The frame of our spraying helicopter is two 1.9 mm side plates with their inner faces 64 mm apart. Please design the one bar that ties them together in eight places and carries equipment between them.

Datum: the bar's middle. Each plate has a 3.4 mm hole on the bar's axis. Battery tray, speed controller, pump bracket and a pair of belt rollers are each held by M3 screws 19 mm to either side of the middle, from above or from below. One bar holds no equipment; a tail strut is screwed to each of its ends, outside the plate.

The worst load is the battery: 3.9 kg on two bars in a 5 g landing, so 96 N a bar, shared by its two screws. Wet, with pesticide mist. 1,600 a year.

At 1,600 a year one bar for all eight places is worth having, and it should need little more than sawing and drilling. I use 9.525 mm (3/8 inch) square 6061, cut to 64 mm and anodised. The square section gives equipment a flat seat, and its ends stand flat on the plates.

Each end has an M3 thread 7.5 deep on the axis. The two cross holes, 19 mm from the middle, are threaded M3 right through, so a screw can enter from either face and no nuts are needed between the plates. They start 11.5 mm from the end. The end's pilot hole stops at 9 mm, so the two don't meet.

Strength isn't the limit: 48 N at 13 mm from the plate bends the drilled section with 0.62 N m, about 6 MPa.

CAD program (OpenSCAD, mm):

```openscad
// Cross bar.

$fn = 96;

PITCH = 0.5;  // M3
HALF = 32;  // to the inside of a side plate
BAR = 9.525;
BAR_HOLES = 19;
SIDES = [-1, 1];
eps = 0.01;

// A hole up along z, open at z = 0.
module hole(d, depth) {
    translate([0, 0, -eps])
        cylinder(d = d, h = depth + eps);
}

// A blind thread with its pilot hole.
module tapped(d, depth) {
    hole(d, depth);
    hole(d - PITCH, depth + 3 * PITCH);
}

module plain_bar() {
    difference() {
        cube([BAR, 2 * HALF, BAR], center = true);
        for (s = SIDES)
            translate([0, s * HALF, 0])
                rotate([s * 90, 0, 0])
                    tapped(3, 7.5);
    }
}

difference() {
    plain_bar();
    for (s = SIDES)
        translate([0, s * BAR_HOLES, -BAR / 2])
            hole(3, BAR + eps);
}
```
